- Catches sauce or syrup that leaks from a pump above, keeps it off a piston rod, and leads it to a drain.
- Datum: rod axis and the flat plate that the tray lies on.
- Rod: 20 mm, moving vertically through the tray. Its locknut, 27.7 mm across corners, comes down to 26 mm above the plate.
- Drips fall from the edge of a 44 mm flange on the rod.
- The cylinder's spigot, 45 mm across, stands 10 mm above the plate round the rod.
- Fixing: two M4 screws from below at x = 44, y = ±12, reaching 9 mm above the plate.
- Drain: a G3/8 hose tail with an 8 mm thread, screwed in from below at x = −50.
- Room: four 16 mm spacers on a 90 mm square; a guard wall at x = −66.
- Rinsed with water. No load but its contents.
- Yearly need: 200.

Nothing may hold product back, so the trough has no screw in it and its floor falls 5° to the drain. I mill it from acetal plate, which doesn't rust, takes threads and needs no mould.

A round of 104 mm passes the spacers with 3.6 mm to spare. A 15 mm radius nose carries the rim round the drain and stays 1 mm off the guard.

The collar is 38 mm outside, so drips from the 44 mm flange land beyond it. Its 30 mm bore clears the locknut's corners. Collar and rim are 26 mm high.

The underside has a recess of 45.5 × 10.5 mm for the cylinder's spigot. The sloping floor is thinnest beside it, on the drain's side, with 2 mm left. The fixing holes are at the high end, where about 4.5 mm remains over their drilled ends. Corners along the floor have 2 mm radii for rinsing.

The drain has a plain counterbore of 17 mm from above, down to 8 mm over the plate, where the hose tail ends. The floor is 9.4 to 10.9 mm thick there and the tail fills only 8 mm, so a thread right through it would leave one or two open turns above the tail to catch syrup.

CAD program (build123d, mm):

```python
"""Drip tray. A smooth trough with no screw in it, which falls to the drain; its collar keeps leakage off the rod."""

from math import acos, cos, degrees, radians, sin
from build123d import *

X, Y, Z = Vector(1, 0, 0), Vector(0, 1, 0), Vector(0, 0, 1)
ORIGIN = Vector(0, 0, 0)
STANDING = (Align.CENTER, Align.CENTER, Align.MIN)
PITCH = {3: 0.5, 4: 0.7, 5: 0.8, 6: 1, 8: 1.25, 10: 1.5, 16: 1.5}
G18, G14, G38 = 9.73, 13.16, 16.66  # ISO 228 G1/8, G1/4, G3/8
PITCH.update({G18: 0.907, G14: 1.337, G38: 1.337})
TAP_DRILL = {3: 2.5, 4: 3.3, 5: 4.2, 6: 5, 8: 6.8, 10: 8.5, 16: 14.5, G38: 15.25}
TAP_ROOM = 4  # pitches of drilled hole under a blind thread
CYL_SPIGOT = 45
CYL_SPIGOT_L = 26
MOUNT_T = 16
TRAY_D, TRAY_H, TRAY_WALL, TRAY_NOSE_R = 104, 26, 4, 15
TRAY_FLOOR, TRAY_SLOPE, TROUGH_R = 14.5, 5, 2  # the floor's height on the axis, its fall to the drain and its corners
COLLAR_D, COLLAR_BORE, TRAY_RECESS, TRAY_RECESS_H = 38, 30, CYL_SPIGOT + 0.5, CYL_SPIGOT_L - MOUNT_T + 0.5
TRAY_THREAD, TRAY_TAP, TRAY_FIXINGS = 4, 11, [Vector(44, side * 12, 0) for side in (-1, 1)]
TRAY_DRAIN, DRAIN_MOUTH, DRAIN_THREAD_L = X * -50, 17, 8  # the mouth is bored down to the end of the hose tail's thread


def facing(at, way, x=None):
    """A place whose z axis points along way."""
    return Plane(at, x_dir=x or (Y if abs(Vector(way).X) > 0.9 else X), z_dir=way).location


def around(angle):
    return Vector(cos(radians(angle)), sin(radians(angle)), 0)


def boss(d, length, at=ORIGIN, way=Z, mode=Mode.ADD):
    with Locations(facing(at, way)):
        Cylinder(d / 2, length, align=STANDING, mode=mode)


def bore(d, depth, at=ORIGIN, way=Z):
    boss(d, depth, at, way, Mode.SUBTRACT)


def tapped_hole(d, depth, at=ORIGIN, way=Z):
    """A blind thread, with room for the tap under it."""
    bore(d, depth, at, way)
    bore(TAP_DRILL[d], depth + TAP_ROOM * PITCH[d], at, way)


def tray_outline(inset=0, plane=Plane.XY):
    """A round with a nose over the drain."""
    r, nose = TRAY_D / 2 - inset, TRAY_NOSE_R - inset
    flank = degrees(acos((r - nose) / TRAY_DRAIN.X))
    rear, front = around(flank), around(-flank)
    with BuildSketch(plane) as sketch:
        with BuildLine():
            ThreePointArc(front * r, X * r, rear * r)
            ThreePointArc(*[TRAY_DRAIN + way * nose for way in (rear, -X, front)])
            for way in (rear, front):
                Line(way * r, TRAY_DRAIN + way * nose)
        make_face()
    return sketch.sketch


floor = Plane(Pos(0, 0, TRAY_FLOOR) * Rot(0, -TRAY_SLOPE, 0))
with BuildPart() as tray:
    extrude(tray_outline(), TRAY_H)
    with BuildSketch(floor):
        add(tray_outline(TRAY_WALL))
        Circle(COLLAR_D / 2, mode=Mode.SUBTRACT)
    extrude(amount=TRAY_H, mode=Mode.SUBTRACT)
    fillet(tray.faces().filter_by(floor).edges(), TROUGH_R)
    Hole(COLLAR_BORE / 2)
    bore(TRAY_RECESS, TRAY_RECESS_H)
    bore(G38, TRAY_FLOOR, TRAY_DRAIN)
    bore(DRAIN_MOUTH, TRAY_FLOOR - DRAIN_THREAD_L, TRAY_DRAIN + Z * DRAIN_THREAD_L)  # leaves no open thread above the tail
    for at in TRAY_FIXINGS:
        tapped_hole(TRAY_THREAD, TRAY_TAP, at)

result = tray.part
```
